A rotary indexer's worm turns in an oil bath. The clamp that locks its adjustment is reached through a bore in the left wall of the cast-iron housing, and this part closes that bore.

- Datum: the bore's axis and the floor of the recess round it.
- The bore is 56 mm in diameter with a 1.5 mm lead-in. The recess is 80 mm in diameter and about 9 mm deep, and its floor may be drilled and tapped.
- Inside the bore, screw heads begin 14.7 mm behind the recess floor.
- The oil stands at the height of the axis and must be visible from outside. A bought sight plug is used, with a G1/2 thread 10 mm long and a 24 mm hexagon.
- Inside pressure reaches 0.1 bar. Outside are flood coolant and chips.
- Apart from the plug, it lies about flush with the wall.
- The customer removes and refits it whenever wear is taken up.
- 300 a year.

The cover has to seal again after every adjustment, so the seal must not depend on fresh sealant or on how hard the screws are pulled. A 3 mm O-ring in a groove round the spigot does this. The groove is 4 mm wide and 2.45 mm deep, which squeezes the ring by about 0.5 mm.

It is turned from C45 steel. The 55.94 mm spigot centres it in the bore, while the 79.6 mm flange keeps 0.2 mm clear of the recess all round, so the two diameters do not fight. The spigot is 9 mm long and stops 5.7 mm short of the screw heads behind it.

A G1/2 hole runs right through on the axis, so oil reaches the sight plug at its working level.

Pressure is slight: 0.01 N/mm² x 2463 mm² = 25 N. Four M5 screws on a 67 mm circle are ample. The 9 mm flange takes counterbores 5.5 mm deep, which sink the heads and leave 3.5 mm under them.

The model, in OpenSCAD:

```openscad
// Worm end cover. z runs along the bore's axis into the housing; the recess floor is at z = -96.

$fn = 180;

CLEAR = 5.5;               // M5 screws
COUNTERBORE = [9.5, 5.5];  // diameter, depth
G12 = 20.96;
EDGE_BREAK = 0.4;  // chamfer on the cut edges that a hand meets
GLAND_WIDTH = 4;   // grooves for 3 mm cord
GLAND_DEPTH = 2.45;
TUBE_MOUTH_D = 56;
END_COVER_D = 80;
END_COVER_FACE = -105;
END_COVER_SEAT = -96;
END_COVER_GLAND = -94;
END_COVER_TIP = -87;
END_SPIGOT_D = TUBE_MOUTH_D - 0.06;

SEAT_CHAMFER = 0.5;
TIP_CHAMFER = 1;
SCREW_CIRCLE_D = 67;
SCREW_COUNT = 4;
eps = 0.01;

// An O-ring groove in a section, on a rising outside.
function gland(r, start) = [
    [r, start],
    [r - GLAND_DEPTH, start],
    [r - GLAND_DEPTH, start + GLAND_WIDTH],
    [r, start + GLAND_WIDTH]
];

module end_cover() {
    bore = G12 / 2;
    rim = (END_COVER_D - 0.4) / 2;
    spigot = END_SPIGOT_D / 2;

    rotate_extrude()
        polygon(concat(
            [
                [bore, END_COVER_FACE],
                [rim - EDGE_BREAK, END_COVER_FACE],
                [rim, END_COVER_FACE + EDGE_BREAK],
                [rim, END_COVER_SEAT - SEAT_CHAMFER],
                [rim - SEAT_CHAMFER, END_COVER_SEAT],
                [spigot, END_COVER_SEAT]
            ],
            gland(spigot, END_COVER_GLAND),
            [
                [spigot, END_COVER_TIP - TIP_CHAMFER],
                [spigot - TIP_CHAMFER, END_COVER_TIP],
                [bore, END_COVER_TIP]
            ]
        ));
}

// Counterbored screw hole with a broken mouth, rising from z = 0.
module counterbore(depth) {
    r = COUNTERBORE[0] / 2;

    rotate_extrude()
        polygon([
            [0, -eps],
            [r + EDGE_BREAK + eps, -eps],
            [r, EDGE_BREAK],
            [r, COUNTERBORE[1]],
            [CLEAR / 2, COUNTERBORE[1]],
            [CLEAR / 2, depth + eps],
            [0, depth + eps]
        ]);
}

difference() {
    end_cover();
    for (i = [0 : SCREW_COUNT - 1])
        rotate([0, 0, 45 + 360 * i / SCREW_COUNT])
            translate([SCREW_CIRCLE_D / 2, 0, END_COVER_FACE])
                counterbore(END_COVER_SEAT - END_COVER_FACE);
}
```
